- Job: top platform of an indoor teaching car. It carries the buyer's controller boards and a payload of 15 N, centred between the wheels.
- Datum: centre of the plate; x across, y along.
- It lies on six posts with M3 threads at (±44.2, −84), (±55.7, 0) and (±42.2, 84). The screws come from above and have 6.9 mm washer heads.
- Boards, on screws up to M3: one at (−9, 31.5), (18.94, 31.5), (24.02, −20.57) and (−24.24, −19.3); one 58 × 49 centred on (14, 0); one at (−9, 31.5), (14, 31.5), (−9, −26.5) and (14, −26.5).
- Motor plugs, 4.5 × 5.8 mm, come up at (14.8, 18.2).
- Room: 300 × 190 mm. Wheels turn 15 mm below.
- The whole car may weigh 650 g, so sag and mass both matter.
- Needed: 20,000 a year.

This is a flat plate with many holes, so one progressive die makes it complete. I use aluminium 5052-H32, 1.5 mm thick. Steel would weigh 2.9 times as much.

The worst span is between the side posts, 111.4 mm. If only a 50 mm strip carries 15 N at its middle, it sags 15 × 111.4³ / (48 × 70,000 × 14.1) = 0.4 mm. The stress is about 24 MPa across a 4 mm hole, far below yield. At 1 mm thick the sag would be 1.5 mm.

The plate is 255 mm long, with tabs for the side posts that reach x = ±73.5. Post and board holes are 3.2 mm, for M3. The plug's slot is 5 × 8.7 mm. The posts' pattern is 2 mm wider a side at one end, so the plate can't be fitted end for end. Further slots and round holes lie across the ends and tabs.

The model, in CadQuery:

```python
"""Upper deck. The origin is the centre of its top face, with z up."""

import math
import cadquery as cq

AXLE_Y = 57.5
SHEET = 1.5
DECK_HALF = 127.5
NOSE_ARCS = [(140, 16.5), (75, 19.5), (25, 60)]  # radius and turn of each arc, from the tip to a horn
HORN_Y = 92.8
TAB_X = 73.5
EDGE_R = 0.8
UPPER_WAIST, UPPER_TAB = 48.7, 18
UPPER_NOTCH = (30.5, 43, 1.5)  # from, to, depth
M3_HOLE = 3.2
POSTS = [(44.2, -84), (55.7, 0), (42.2, 84)]  # on both sides
BIG_HOLE = (97.3, 19)
END_SLOT = (115, 63)  # y, length
HORN_SLOT = ((37.5, 113.4), (62.6, 98.7))
SLOT_W = 3
WINDOW = (23.6, 10.2, 20.2)  # x of its middle, width, length; over the inner end of each wheel motor's shaft
WINDOW_STEP = (4, 6.7)
NUT_SLOT = (27.5, 37.2, 2.8, 12)  # x, y, width, length
TAB_SLOT = (47.7, 4.3, 14.5)
LEAD_SLOT = (14.8, 18.2, 5, 8.7)  # x, y, width, length; it passes a JST PH plug
VENT_X, VENT_Y, VENT_SIZE = (15.8, 24.2, 32.6), 92.5, (4.5, 8)
HOLES_FOUR = [(7, 124, 3.2), (46.2, 115.5, 3.2), (58, 108.5, 3.2), (49.2, 98.6, 3.2), (68.8, 6.9, 3.4)]  # x, y, d in each quarter
HOLES_SIDES = [(31.3, 26, 4.5), (32, 107, 4.2), (41.7, 36.2, 3.8), (41.7, 53.8, 3.8), (4.7, 84, 3.4), (44, -11.7, 3.2)]
HOLES_ENDS = [(0, 26, 4), (0, 57.4, 4), (17.2, 43.7, 3.2), (-20.2, 43.7, 3.2), (17.2, 81.5, 3.2), (-20.2, 81.5, 3.2)]
HOLES_SINGLE = [(0, -3.4, 4)]
BOARD_AT = (-9, 31.5)  # the hole that the Uno and the Pi Zero share
UNO_HOLES = [(0, 0), (27.94, 0), (33.02, -52.07), (-15.24, -50.8)]  # Arduino Uno R3, from that hole
PI_ZERO_PITCH = (23, 58)  # Raspberry Pi Zero
PI_X, PI_PITCH = 14, (58, 49)  # Raspberry Pi: x of its middle
HOLES_UPPER = [(38, 29.3, 3.2), (38, 45, 3.2)]  # x, y, d, also in each quarter
SIDES = (-1, 1)


def nose_line():
    """From the deck's tip round to a horn, where it meets y = HORN_Y: the middle and end of each arc."""
    arcs = []
    (x, y), angle = (0, DECK_HALF), math.pi / 2
    for radius, turn in NOSE_ARCS:
        cx, cy = x - radius * math.cos(angle), y - radius * math.sin(angle)
        end = max(angle - math.radians(turn), math.asin((HORN_Y - cy) / radius))
        middle, last = [(cx + radius * math.cos(a), cy + radius * math.sin(a)) for a in ((angle + end) / 2, end)]
        arcs.append((middle, last))
        (x, y), angle = last, end
    return arcs


def deck_quarter(edge, horn_r):
    """A quarter of the plate from its edge, (x, y, corner radius) from the tab to the horn's root."""
    nose = nose_line()
    horn = nose[-1][1]
    quarter = cq.Workplane("XY").moveTo(0, DECK_HALF)
    for middle, end in nose:
        quarter = quarter.threePointArc(middle, end)
    for x, y, _ in reversed(edge):
        quarter = quarter.lineTo(x, y)
    quarter = quarter.lineTo(TAB_X, 0).lineTo(0, 0).close().extrude(-SHEET)
    for x, y, radius in [*edge, (*horn, horn_r)]:
        quarter = quarter.edges(cq.selectors.NearestToPointSelector((x, y, -SHEET / 2))).fillet(radius)
    return quarter


def quarters(x, y):
    return [(sx * x, sy * y) for sx in SIDES for sy in SIDES]


def deck_holes():
    """(x, y, d) of each round hole."""
    holes = [(*at, d) for x, y, d in HOLES_FOUR + HOLES_UPPER for at in quarters(x, y)]
    holes += [(s * x, y, d) for x, y, d in HOLES_SIDES + [(*p, M3_HOLE) for p in POSTS] for s in SIDES]
    holes += [(x, s * y, d) for x, y, d in HOLES_ENDS + [(0, *BIG_HOLE)] for s in SIDES]
    x0, y0 = BOARD_AT
    boards = {(x0 + x, y0 + y) for x, y in UNO_HOLES}
    boards |= {(x0 + x, y0 - y) for x in (0, PI_ZERO_PITCH[0]) for y in (0, PI_ZERO_PITCH[1])}
    boards |= {(PI_X + x, y) for x, y in quarters(PI_PITCH[0] / 2, PI_PITCH[1] / 2)}
    return holes + HOLES_SINGLE + [(*at, M3_HOLE) for at in sorted(boards)]


def quarter_openings():
    """The openings that repeat in each quarter."""
    (x0, y0), (x1, y1) = HORN_SLOT
    return (
        cq.Workplane("XY")
        .moveTo(WINDOW[0], AXLE_Y).rect(*WINDOW[1:]).extrude(-SHEET)
        .moveTo(WINDOW[0] - WINDOW[1] / 2, AXLE_Y).rect(2 * WINDOW_STEP[0], WINDOW_STEP[1]).extrude(-SHEET)
        .moveTo(*NUT_SLOT[:2]).rect(*NUT_SLOT[2:]).extrude(-SHEET)
        .pushPoints([(x, VENT_Y) for x in VENT_X]).rect(*VENT_SIZE).extrude(-SHEET)
        .edges("|Z").fillet(EDGE_R)
        .moveTo((x0 + x1) / 2, (y0 + y1) / 2)
        .slot2D(math.hypot(x1 - x0, y1 - y0) + SLOT_W, SLOT_W, math.degrees(math.atan2(y1 - y0, x1 - x0)))
        .extrude(-SHEET)
    )


def other_openings():
    return (
        cq.Workplane("XY")
        .pushPoints([(s * TAB_SLOT[0], 0) for s in SIDES]).rect(*TAB_SLOT[1:]).extrude(-SHEET)
        .moveTo(*LEAD_SLOT[:2]).rect(*LEAD_SLOT[2:]).extrude(-SHEET)
        .edges("|Z").fillet(EDGE_R)
        .pushPoints([(0, s * END_SLOT[0]) for s in SIDES]).slot2D(END_SLOT[1], SLOT_W).extrude(-SHEET)
    )


def upper_plate():
    start, end, depth = UPPER_NOTCH
    edge = [(TAB_X, UPPER_TAB, EDGE_R), (UPPER_WAIST, UPPER_TAB, EDGE_R), (UPPER_WAIST, start, 0.7), (UPPER_WAIST - depth, start, 0.7),
            (UPPER_WAIST - depth, end, 0.7), (UPPER_WAIST, end, 0.7), (UPPER_WAIST, HORN_Y, EDGE_R)]
    plate = deck_quarter(edge, EDGE_R).cut(quarter_openings())
    plate = plate.mirror("YZ", union=True).mirror("XZ", union=True).cut(other_openings())
    holes = deck_holes()
    for diameter in sorted({d for _, _, d in holes}):
        plate = plate.pushPoints([(x, y) for x, y, d in holes if d == diameter]).hole(diameter)
    return plate


result = upper_plate()
```
